Six wells of a microfluidic chip each need a 1 mm platinum electrode at up to 1.5 kV and a seal for air at -0.3 to +1 bar; this part, 300 a year, brings both from a lid. From the chip's centre and the well rims, y rearward: wells of 5.8 mm bore lie at x ±14, y 11, -7 and -16; silicone rings 4.5 x 2 need 0.4 mm squeeze; four 6 mm springs at x ±27, y -13 and 5 press with 69 N, their feet at height 8; M3 shoulder screws hang the part at x ±27, y ±22; the lid's cavity is 65 wide, from y -28.5, and leaves the part room up to height 13.8; a 40 x 48 x 1.6 board with pin sockets lies on top; a 9 mm light cone passes at y 2. Suction goes to the left rear well, pressure to all three right ones, by M5 hose fittings at the rear; the other two are vented, and everything is wiped with isopropanol.

The part must insulate, hold threads and press fits, and stand isopropanol. PEEK does all of that, and milling suits the many small bores.

The plate is 64 x 56 x 12.2 mm. Its underside rides 1.6 mm above the rims, which squeezes each 2 mm ring by 0.4. Six spigots of 4.6 mm centre the rings and reach 0.9 mm into the wells; small lips on two sides keep the rings on.

One bar lifts a well with about 0.1 x π/4 x 6.5² = 3.3 N, so three take 10 of the springs' 69 N and the seals stay shut.

Each electrode is pressed into a 0.95 mm bore over its last 3.5 mm, which seals without glue. Above that the bore is 1.2 mm, so the wire goes in easily.

Beside each electrode a 1 mm hole carries air. A 4 mm channel from the rear feeds the three right wells, a short one the left rear well, and two side bores vent the rest.

The board lies in a recess open to the rear. A 12 mm window clears the light.

The part in CadQuery (millimetres):

```python
"""Interface plate. x and y count from the chip's centre; z = 0 is the plate's underside, 1.6 above the well rims.
CHIP_Z, LID_Z and FACE_Z are heights above the bench."""

import cadquery as cq

SIDES = (-1, 1)


def grid(dx, dy, x=0, y=0):
    """The corners of a rectangle about x, y, or a pair of points if one side is 0."""
    return sorted({(x + i * dx / 2, y + j * dy / 2) for i in SIDES for j in SIDES})


CHIP_Z = 225
CHIP_H = 8
WELLS = {1: (-14, 11), 2: (-14, 2), 3: (-14, -7), 4: (-14, -16), 5: (-5, -16), 6: (5, -16), 7: (14, -16), 8: (14, -7), 9: (14, 2), 10: (14, 11)}
ACTIVE = (1, 3, 4, 7, 8, 10)
WINDOW_Y = 2
SEALS = [WELLS[n] for n in ACTIVE]
ELECTRODES, AIR_HOLES = ([(x + shift * x / abs(x), y) for x, y in SEALS] for shift in (-1, 1.2))
LID_Z = 234
LID_H = 18
ROOF = 4
CORD = 2
SQUEEZE = 0.4
SPIGOT_D = 4.6
SPIGOT_H = 2.5
SPIGOT_LIP = 0.3
FACE, FACE_Z = (64, 56), CHIP_Z + CHIP_H + CORD - SQUEEZE  # the interface plate
FLOAT_DOWN = 0.8
SHOULDER_L = 6
SEAL_SPRINGS = grid(54, 18, 0, -4)
SEAL_SPRING = 9
SEAL_COIL = 6
FACE_H, FACE_BOLTS, PORT_X, PORT_Z, BOARD_SEAT = LID_Z + LID_H + FLOAT_DOWN - SHOULDER_L - FACE_Z, grid(54, 44), 16.6, 4.5, 9
SPRING_FOOT, PIN_SOCKET_D = LID_Z + LID_H - ROOF / 2 - SEAL_SPRING - FACE_Z, 1.8
WINDOW_D = 12
HV_PAD_Y = 24


def box(x0, x1, y0, y1, z0, z1, r):
    """A block between limits, its upright corners rounded by r."""
    return (
        cq.Workplane("XY", origin=(x0, y0, z0))
        .box(x1 - x0, y1 - y0, z1 - z0, centered=False)
        .edges("|Z")
        .fillet(r)
    )


def rods(d, z0, z1, points):
    return cq.Workplane("XY", origin=(0, 0, z0)).pushPoints(points).circle(d / 2).extrude(z1 - z0)


plate = (
    box(-FACE[0] / 2, FACE[0] / 2, -FACE[1] / 2, FACE[1] / 2, 0, FACE_H, 5)
    .cut(box(-21.5, 21.5, -23, 40, BOARD_SEAT, FACE_H, 4.5))
    .cut(box(-17, 17, HV_PAD_Y - 5, 40, BOARD_SEAT - 1, FACE_H, 4.5))  # room for the solder joints
    .union(rods(SPIGOT_D, -SPIGOT_H, 0, SEALS))
)

# the O-rings snap over these lips
lips = (
    cq.Workplane("XY", origin=(0, 0, -SPIGOT_H))
    .pushPoints(SEALS)
    .slot2D(SPIGOT_D + 2 * SPIGOT_LIP, SPIGOT_D)
    .extrude(SPIGOT_H - CORD)
)
plate = (
    plate.union(lips)
    .cut(rods(SEAL_COIL + 0.3, SPRING_FOOT, FACE_H, SEAL_SPRINGS))
    .cut(rods(WINDOW_D, 0, FACE_H, [(0, WINDOW_Y)]))
    .cut(rods(3, FACE_H - 9, FACE_H, FACE_BOLTS))
)

for d, depth in ((0.95, BOARD_SEAT + SPIGOT_H), (1.2, BOARD_SEAT - 1), (PIN_SOCKET_D + 0.3, 2.5)):  # a short tight land seals on the electrode
    plate = plate.cut(rods(d, BOARD_SEAT - depth, BOARD_SEAT, ELECTRODES))
plate = plate.cut(rods(1, -SPIGOT_H, PORT_Z, AIR_HOLES))

# suction at well 1; pressure at wells 7, 8 and 10
back = cq.Workplane("XZ", origin=(0, FACE[1] / 2, PORT_Z))
for side, well in zip(SIDES, (1, 7)):
    port = back.center(side * PORT_X, 0)
    plate = plate.cut(port.circle(2).extrude(FACE[1] / 2 - WELLS[well][1] + 1))
    plate = plate.cut(port.circle(2.5).extrude(13))

vents = (
    cq.Workplane("YZ", origin=(-FACE[0] / 2, 0, PORT_Z))
    .pushPoints([(WELLS[n][1], 0) for n in (3, 4)])
    .circle(1)
    .extrude(FACE[0] / 2 - 14.5)
)

result = plate.cut(vents)
```
